Design the door half of a butt hinge for heavy outside doors. Its pocket is 89 mm long, up to 3 mm deep, and ends 44.5 mm from the pin's axis with 10 mm corner radii; 4.5 mm countersunk screws with 9 mm heads hold it. Shut, the frame's leaf lies parallel, its face 5 mm from the axis, with a 2 to 4 mm gap. Its end knuckles stand 47.9 mm apart; four 1.6 mm bush flanges and 0.5 mm end play share that. Two bushes press in, with 10.1 mm sleeves and keys for square flats 5 mm from the axis. A locking stud sits 30.5 mm out at mid-length, with an 8 mm tail and a 12 x 1.4 mm rivet head that may not stand out behind. The pin pulls 600 N square to the leaf, or a bush flange pushes 1,200 N lengthwise on the knuckle's end. With the pin out, the frame's shut leaf pushes the stud away from the axis with 6,000 N, 3.75 mm above this leaf's face. We need 200,000 yearly.

Between the end knuckles 47.9 - 6.4 - 0.5 = 41 mm remains for one centre knuckle. A leaf running straight into that knuckle would leave a 10 mm gap when shut. I crank it by 60 degrees, with a 3 mm inside radius, so that its face lies 2.5 mm from the axis and the gap is 2.5 mm.

The pull bends the leaf most at the inner screws: 600 x 26.5 N mm on about 70 mm of 2.5 mm strip, some 220 MPa. S355 in a cold-forming grade carries that and still takes the crank and the 270 degree curl in a progressive die. The curl's straight tip makes the corner for the keys.

For the rivet head I press up a boss, 17 mm wide and 1.5 mm high. The head lies 0.1 mm inside its hollow. The stud's 6,000 N bears on its hole with 6,000 / (8 x 2.5) = 300 MPa, under the 355 MPa yield. It also tilts the stud, with 6,000 x 3.5 = 21,000 N mm about the middle of the boss's sheet, and may bend the boss for good; whether the stud then still holds must be tested. The notches beside the knuckle have only 0.3 mm corners, nearly clear of the crank; at 1,200 N these may yield locally.

The model, in CadQuery:

```python
"""Stud leaf."""

from math import cos, hypot, radians, sin
import cadquery as cq

LENGTH, WIDTH, T = 89, 89, 2.5
CORNER_R = 10  # suits a pocket routed with a 20 mm cutter
BORE, CURL = 10, 270  # a knuckle is sized on a mandrel, and ends in a straight tip
SEAM = 0.5  # left open under that tip
SCREWS = [(35, 26.5), (18, 35.5)]  # mirrored about the middle
STAR_POINTS = 7
STAR_OUT, STAR_OUT_R = 7.6, 0.5  # circle through the notches' corners, and their rounding
STAR_IN, STAR_IN_R = 5.5, 2  # the same for the teeth
SINK_D, SINK_LIP = 9.2, 0.3
STUD_AT = 30.5
MID_KNUCKLE = 41
SHUT_GAP = 2.5  # between the leaves when they are parallel
CRANK, CRANK_R = 60, 3
ROOT_AT, ROOT_R = 10.5, 0.3  # from the axis to the edges beside the knuckle
BOSS_D, BOSS_FLAT, BOSS_H = 17, 12.5, 1.5  # pressed up under the stud
HOLLOW_D, HOLLOW_FLAT, HOLLOW_R = 16, 13, 1  # the boss's hollow back takes the rivet's head
RIVET_HOLE = 8
REACH = WIDTH / 2
RI, RM, RO = BORE / 2, (BORE + T) / 2, BORE / 2 + T  # inside, middle and outside of a curl
CURL_TIP = RI - SEAM
FACE = RI - SHUT_GAP  # the stud leaf's face above the axis
CRANK_RM = CRANK_R + T / 2
RAMP = (FACE + RI - (RM + CRANK_RM) * (1 - cos(radians(CRANK)))) / sin(radians(CRANK))  # flat between crank and curl
CRANK_AT = (RM + CRANK_RM) * sin(radians(CRANK)) + RAMP * cos(radians(CRANK))
SEATS = [(side * x, y, turn) for x, y in SCREWS for side, turn in ((-1, 0), (1, 180))]  # one notch points to the middle


def polar(r, angle, center=(0, 0)):
    """The point at a distance and an angle from a center."""
    return (center[0] + r * cos(radians(angle)), center[1] + r * sin(radians(angle)))


def star_corners():
    """The corners of a toothed screw hole."""
    return [polar((STAR_IN if i % 2 else STAR_OUT) / 2, i * 180 / STAR_POINTS) for i in range(2 * STAR_POINTS)]


def screw_seat():
    """What one screw seat takes out of a leaf whose face is z = 0."""
    r = SINK_D / 2
    star = cq.Workplane("XY").polyline(star_corners()).close().extrude(-T)
    for d, rounding in [(STAR_OUT, STAR_OUT_R), (STAR_IN, STAR_IN_R)]:
        star = (
            star.edges("|Z")
            .filter(lambda e: abs(hypot(e.Center().x, e.Center().y) - d / 2) < 0.01)
            .fillet(rounding)
        )
    sink = (
        cq.Workplane("XZ")
        .polyline([(0, 0), (0, -SINK_LIP - r), (r, -SINK_LIP), (r, 0)])
        .close()
        .revolve(360, (0, 0), (0, 1))
    )
    return star.union(sink)


# bent sheet, seen along the hinge axis
crank_center = (CRANK_AT, FACE - T - CRANK_R)
curl_start = CRANK - 90
curl_end = curl_start - CURL
curl_mid = (curl_start + curl_end) / 2
leaf = (
    cq.Workplane("YZ")
    .moveTo(REACH, FACE)
    .lineTo(CRANK_AT, FACE)
    .threePointArc(
        polar(CRANK_R + T, 90 + CRANK / 2, crank_center),
        polar(CRANK_R + T, 90 + CRANK, crank_center),
    )
    .lineTo(*polar(RI, curl_start))
    .threePointArc(polar(RI, curl_mid), polar(RI, curl_end))
    .lineTo(*polar(CURL_TIP, curl_end - 90, polar(RI, curl_end)))
    .lineTo(*polar(CURL_TIP, curl_end - 90, polar(RO, curl_end)))
    .lineTo(*polar(RO, curl_end))
    .threePointArc(polar(RO, curl_mid), polar(RO, curl_start))
    .lineTo(*polar(CRANK_R, 90 + CRANK, crank_center))
    .threePointArc(polar(CRANK_R, 90 + CRANK / 2, crank_center), (CRANK_AT, FACE - T))
    .lineTo(REACH, FACE - T)
    .close()
    .extrude(LENGTH / 2, both=True)
    .edges("|Z and >Y")
    .fillet(CORNER_R)
)

# room for the other leaf's knuckles
gaps = (
    cq.Workplane("XY")
    .rarray(LENGTH, 1, 2, 1)
    .rect(LENGTH - MID_KNUCKLE, 2 * ROOT_AT)
    .extrude(2 * RO, both=True)
    .edges("|Z")
    .fillet(ROOT_R)
)
leaf = leaf.cut(gaps)

seat = screw_seat()
for x, y, turn in SEATS:
    leaf = leaf.cut(seat.rotate((0, 0, 0), (0, 0, 1), turn).translate((x, y, FACE)))

boss = (
    cq.Workplane("XZ", origin=(0, STUD_AT, 0))
    .moveTo(0, FACE)
    .lineTo(0, FACE + BOSS_H)
    .lineTo(BOSS_FLAT / 2, FACE + BOSS_H)
    .tangentArcPoint((BOSS_D / 2, FACE), relative=False)
    .close()
    .revolve(360, (0, 0), (0, 1))
)
leaf = leaf.union(boss)

hollow = cq.Solid.makeCone(
    HOLLOW_D / 2, HOLLOW_FLAT / 2, BOSS_H, cq.Vector(0, STUD_AT, FACE - T), cq.Vector(0, 0, 1)
)
leaf = (
    leaf.cut(hollow)
    .edges(
        cq.selectors.BoxSelector(
            (-BOSS_D / 2, STUD_AT - BOSS_D / 2, FACE - T - 0.1),
            (BOSS_D / 2, STUD_AT + BOSS_D / 2, FACE - T + BOSS_H + 0.1),
            boundingbox=True,
        )
    )
    .edges("%CIRCLE")
    .fillet(HOLLOW_R)
)

rivet_hole = cq.Workplane("XY", origin=(0, STUD_AT, 0)).circle(RIVET_HOLE / 2).extrude(RO, both=True)
result = leaf.cut(rivet_hole)
```
